Two blocks, 450 mm apart in height, carry the door of a vacuum load lock. Design one block for both places.

Measure from the hinge's axis, which is vertical. The lock's flange face is 20 mm behind it. The flange is 25 mm thick and can be reached from behind, outside the vacuum. Its edge is 18 mm outward, and the shut door's edge 22 mm inward. A 15 mm pin turns in a ball bearing of 15 x 28 x 7 mm that your block holds. The door's hinge leaf is a fork, 66.4 mm high inside, with its root 24 mm from the axis. Its upper arm rests on a 1.2 mm shim on the bearing's inner ring. It swings 95°.

The door weighs 58 kg. One block may take all of it, 570 N down, plus 570 × 238 / 450 = 300 N sideways. We need 20 a year, in a finish fit to be seen.

The block must carry the door's weight through one bearing and let the fork swing round it. Aluminium 6061-T6 is strong enough for 570 N, mills quickly at 20 a year and takes a coloured anodised coat.

It is 34 mm wide, which leaves 1 mm to the flange's edge and 5 mm to the door. The front is a half round of 34 mm, so the flat of the fork's root keeps 7 mm away through the whole swing. At 64 mm high it has 1.2 mm for the shim above and the same gap below.

The bearing is pressed in from the top, flush, and stands on a 2 mm wide ledge: 570 N on 163 mm² is 3.5 MPa. A recess 0.3 mm deep inside the ledge keeps the inner ring from rubbing. Below it, a 16 mm bore clears the pin.

Four M6 threads, 23 x 40 mm apart, enter from the back, so no screw shows. They are 13.5 mm deep and stop short of the bore.

The model, in build123d:

```python
"""Hinge block."""

from build123d import *

BEARING = {"6801": (12, 14.9, 21, 5), "6201": (12, 18.4, 32, 10), "6902": (15, 19.2, 28, 7), "6006": (30, 38, 55, 13), "6020": (100, 115.9, 150, 24)}  # bore, inner ring, outside, width
TIGHT = 0.02
LEAD_IN = 0.5
LOCK_FRONT = 40
HINGE_Y = 20
PIN_D = 15
KNUCKLE_D = 34
HINGE_BLOCK_H = 64
HINGE_BLOCK_SCREWS = (23, 40)
HINGE_BLOCK_TAP = 13.5
HINGE_SEAT_Z = HINGE_BLOCK_H / 2 - BEARING["6902"][3]
RING_RELIEF_D, RING_RELIEF = 24, 0.3  # recess under the bearing's inner ring: diameter, depth
ADD, CUT = Mode.ADD, Mode.SUBTRACT
MIDDLE = [(0, 0)]
WAY = {"X": (1, 0, 0), "Y": (0, 1, 0), "Z": (0, 0, 1)}


def plane(axis, level):
    return {"X": Plane.YZ.offset(level), "Y": Plane.XZ.offset(-level), "Z": Plane.XY.offset(level)}[axis]


def point(axis, level, u, v):
    return {"X": (level, u, v), "Y": (u, level, v), "Z": (u, v, level)}[axis]


def corners(w, h, centres=MIDDLE):
    return [(u + i * w / 2, v + j * h / 2) for u, v in centres for i in (-1, 1) for j in (-1, 1)]


def both(size):
    return -size, size


def boss(d, start, end, at=MIDDLE, axis="Z", mode=ADD):
    with BuildSketch(plane(axis, start)) as sketch:
        with Locations(*at):
            Circle(d / 2)
    extrude(sketch.sketch, end - start, dir=WAY[axis], mode=mode)


def bore(d, start, end, at=MIDDLE, axis="Z"):
    boss(d, start, end, at, axis, CUT)


def pad(w, h, start, end, at=MIDDLE, axis="Z", r=0, mode=ADD):
    with BuildSketch(plane(axis, start)) as sketch:
        with Locations(*at):
            if 2 * r == min(w, h):
                SlotOverall(max(w, h), min(w, h), rotation=0 if w > h else 90)
            elif r:
                RectangleRounded(w, h, r)
            else:
                Rectangle(w, h)
    extrude(sketch.sketch, end - start, dir=WAY[axis], mode=mode)


def block(x0, x1, y0, y1, z0, z1, r=0, mode=ADD):
    pad(x1 - x0, y1 - y0, z0, z1, [((x0 + x1) / 2, (y0 + y1) / 2)], r=r, mode=mode)


def cone(d, tip, place, mode):
    with Locations(place):
        Cone(d / 2, tip / 2, LEAD_IN, align=(Align.CENTER, Align.CENTER, Align.MIN), mode=mode)


def press_seat(d, face, floor, at=MIDDLE, tight=TIGHT):
    """A bore along z, with a lead-in, that grips a ring or pin of that size."""
    bore(d - tight, face, floor, at)
    for place in on("+Z" if floor > face else "-Z", face, at):
        cone(d - tight + 2 * LEAD_IN, d - tight, place, CUT)


FACING = {"+Z": Rot(0, 0, 0), "-Z": Rot(180, 0, 0), "+X": Rot(0, 90, 0), "-X": Rot(0, -90, 0), "+Y": Rot(-90, 0, 0), "-Y": Rot(90, 0, 0)}


def on(face, level, at=MIDDLE):
    """Places on a face, each with its z axis pointing out of it."""
    return [Pos(*point(face[1], level, u, v)) * FACING[face] for u, v in at]


back = LOCK_FRONT - HINGE_Y
with BuildPart() as part:
    boss(KNUCKLE_D, *both(HINGE_BLOCK_H / 2))
    block(*both(KNUCKLE_D / 2), 0, back, *both(HINGE_BLOCK_H / 2))
    bore(PIN_D + 1, *both(HINGE_BLOCK_H / 2))
    bore(RING_RELIEF_D, HINGE_SEAT_Z - RING_RELIEF, HINGE_SEAT_Z)
    press_seat(BEARING["6902"][2], HINGE_BLOCK_H / 2, HINGE_SEAT_Z)
    bore(6, back - HINGE_BLOCK_TAP, back, corners(*HINGE_BLOCK_SCREWS), "Y")

result = part.part
```
